A small gear drive needs a wheel that is also the slipping member of its overload clutch.

- Driving pinion: module 1, 12 teeth, profile shift +0.4, 10 mm wide, on a shaft 33 mm away. Its rear face is the datum, plus forward. The wheel must turn 4.5 times slower.
- The wheel sits free on a 10 mm shaft whose shoulder is at +9. Between shoulder and wheel lie a steel plate, 2.28 thick, and a bronze washer, 0.91 thick, both 30 mm across. The same pair presses from behind.
- Another gear turns at +10, across part of the wheel's face.
- The clutch slips at 1.75 N m under about 740 N. The wheel then turns on its shaft and gets warm.
- Up to 1,120 rpm, in grease.
- 8,000 a year.

Ratio and centre distance give 54 teeth at module 1, with a shift of -0.4 to match the pinion. Plate and washer take 3.2 mm in front of the wheel. A flat wheel 8 mm wide would then hang out behind the pinion and use only 5.8 mm of it. So the front has a recess, 32 mm across and 3 mm deep, that takes in all but 0.2 mm of plate and washer. The web that the washers grip is 5 mm thick, and the full 8 mm of tooth lies on the pinion, 1.2 mm clear of the next gear. Teeth, web and recess all form along one axis, so pressing and sintering gives them without gear cutting. At slip the teeth carry 1.75 / 0.027 = 65 N. Hardening to 50 HRC is for wear. The bore is ground to 10.06 mm, because the wheel turns there when it slips.

The part in build123d (millimetres):

```python
"""Clutch wheel. Z runs forward from its own rear face, which lies at +0.81 from the pinion's."""

from math import acos, cos, degrees, pi, radians, sin, tan
from build123d import *

def polar(radius, angle, centre=(0, 0)):
    return (centre[0] + radius * cos(radians(angle)), centre[1] + radius * sin(radians(angle)))


PRESSURE_ANGLE = 20
CLUTCH_WHEEL = (1, 54, -0.4, 0.07)


def tip_d(gear):
    return gear[0] * (gear[1] + 2 + 2 * gear[2])


CLUTCH_SEAT_D = 10
WHEEL_W = 8
WHEEL_WEB = 5
WHEEL_RECESS_D = 32
WHEEL_BORE = CLUTCH_SEAT_D + 0.06
UP = (Align.CENTER, Align.CENTER, Align.MIN)


def rounds(places, d, z0, z1, mode=Mode.SUBTRACT):
    """Plain holes, or with Mode.ADD plain studs."""
    with Locations(*[(x, y, min(z0, z1)) for x, y in places]):
        Cylinder(d / 2, abs(z1 - z0), align=UP, mode=mode)


def teeth(gear):
    """Involute spur gear with a tooth on +X."""
    module, count, shift, thinning = gear
    angle = radians(PRESSURE_ANGLE)
    pitch_r, tip_r = module * count / 2, tip_d(gear) / 2
    base_r, root_r = pitch_r * cos(angle), tip_r - 2.25 * module
    foot_r = root_r + 0.22 * module

    def half(r):
        lean = acos(min(base_r / r, 1))
        return degrees((pi / 2 + 2 * shift * tan(angle)) / count - thinning / (2 * pitch_r) + tan(angle) - angle - tan(lean) + lean)

    start = max(base_r, foot_r)
    radii = [start + (tip_r - start) * f for f in (0, 0.12, 0.35, 0.65, 1)]
    edges = []
    for k in range(count):
        mid, step = k * 360 / count, 360 / count
        for side in (-1, 1):
            edges.append(Edge.make_spline([Vector(polar(r, mid + side * half(r))) for r in radii]))
            if start > foot_r:
                edges.append(Edge.make_line(polar(foot_r, mid + side * half(start)), polar(start, mid + side * half(start))))
        edges.append(Edge.make_three_point_arc(polar(tip_r, mid - half(tip_r)), polar(tip_r, mid), polar(tip_r, mid + half(tip_r))))
        edges.append(Edge.make_three_point_arc(polar(foot_r, mid + half(start)), polar(root_r, mid + step / 2), polar(foot_r, mid + step - half(start))))
    face = Face(Wire.combine(edges)[0])
    return face if face.normal_at().Z > 0 else -face


with BuildPart() as wheel:
    extrude(teeth(CLUTCH_WHEEL), WHEEL_W)
    rounds([(0, 0)], WHEEL_RECESS_D, WHEEL_WEB, WHEEL_W)
    rounds([(0, 0)], WHEEL_BORE, 0, WHEEL_WEB)

result = wheel.part
```
